The dirty-water tank of a scrubber is sucked inward by 15 kPa. Its front and rear walls need a strut between them, below the water line.

The walls are 10 mm polyethylene. The rear one is upright. The front one leans back by 15°. On the strut's level axis their outer faces are 769 mm apart. Each wall has a 40 mm hole there, drilled level, and the joints must be watertight for the tank's life.

About 0.07 m² of wall leans on each strut, so it carries roughly 1 kN in compression, for hours at a time. Dirty water with detergent surrounds it, and it should not collect any. Two in each tank; 600 a year.

A polyethylene pipe can be welded to the tank's own material, which makes strut and seal one joint. I saw it from stock HDPE pipe, 40 mm outside with a 3.7 mm wall: no mould, and no machining but the cuts.

It runs through both walls and ends flush with their outer faces, so the weld is made from outside, where the torch can reach. One end is square, the other cut at 15° to follow the leaning wall. The bore stays open to the air at both ends, and no dirty water can settle in it.

1 kN on 422 mm² is only 2.4 MPa. Buckling matters more over 769 mm. With ends that cannot turn and the short-term modulus of 800 MPa, the limit is 4π² × 800 × 70,200/769² = 3.7 kN. Polyethylene softens under lasting load: after hours its modulus is nearer 400 MPa, and the limit 1.9 kN. The 10 mm walls also yield a little at the welds, which takes off about another quarter and leaves roughly 1.4 kN. That still bears 1 kN, but with little to spare; a long vacuum test should confirm it.

CAD program (OpenSCAD, mm):

```openscad
// Low brace, drawn upright: its square rear end stands on z = 0, and +x points down in the tank.

$fn = 96;

SEAM_Y = 897;
NOSE_LEAN = 15;
NOSE_Z = 720;
NOSE_SEAM_Y = 116;

BRACE = [40, 3.7];
BRACE_Z = 760;
diameter = BRACE[0];
length = SEAM_Y - 1 - NOSE_SEAM_Y - (BRACE_Z - NOSE_Z) * tan(NOSE_LEAN);
lean = NOSE_LEAN;
bore = BRACE[0] - 2 * BRACE[1];

difference() {
    linear_extrude(length + diameter)
        difference() {
            circle(d = diameter);
            circle(d = bore);
        }
    translate([0, 0, length])
        rotate([0, -lean, 0])
            translate([-diameter, -diameter, 0])
                cube(2 * diameter);
}
```
